Behind the elbow of a welding robot, a shallow cast box gathers the leads of three motors, and this piece closes it and lets the harness in. The box's rim follows six arcs of 17 mm radius, centred 66 mm from the middle at 16° either side of 30°, 150° and 270°. Six M4 threads stand 73 mm from the middle, 17° either side of the same directions. A rubber gasket lies on the rim. The harness, 14 mm thick, enters through a cable gland with an M20 × 1.5 thread 5 mm long, 20 mm from the middle toward 90°, and tugs at it as the arm moves. Spatter and dust surround it. Make 1,200 a year.

The harness gland decides the thickness. Its thread is cut straight into the lid, and 5 mm of sheet gives it a little over three turns of 1.5 mm pitch, with no nut to hold inside a crowded box. The same thickness keeps the lid from bowing between its screws, so the gasket stays squeezed.

The outline repeats the rim's, so no edge stands out to catch a cable. It is laser-cut from aluminium 5052 with six 4.5 mm holes; then the gland's thread is tapped and the lid painted. Cutting from sheet needs no tool of its own, which suits a shape with this many arcs at 1,200 a year.

The part in CadQuery (millimetres):

```python
"""Rear lid."""

import math
import cadquery as cq


def polar(r, angle):
    return r * math.cos(math.radians(angle)), r * math.sin(math.radians(angle))


CLEAR = {3: 3.4, 4: 4.5, 5: 5.5, 6: 6.6, 8: 9, 10: 11}  # ISO 273
WRIST_MOTOR_WAYS = {4: 270, 5: 30, 6: 150}
REAR_BOX = [polar(66, a + side) for a in sorted(WRIST_MOTOR_WAYS.values()) for side in (-16, 16)]
REAR_LID_T = 5
REAR_LID_SCREWS = [polar(73, a + side) for a in WRIST_MOTOR_WAYS.values() for side in (-17, 17)]
REAR_GLAND = (0, 20)

rear_lid = (
    cq.Workplane("XY")
    .polyline(REAR_BOX)
    .close()
    .offset2D(17, "arc")
    .extrude(REAR_LID_T)
    .faces(">Z")
    .workplane(origin=(0, 0, REAR_LID_T))
    .pushPoints(REAR_LID_SCREWS)
    .hole(CLEAR[4])
    # A thread at its major diameter
    .pushPoints([REAR_GLAND])
    .hole(20)
)

result = rear_lid
```
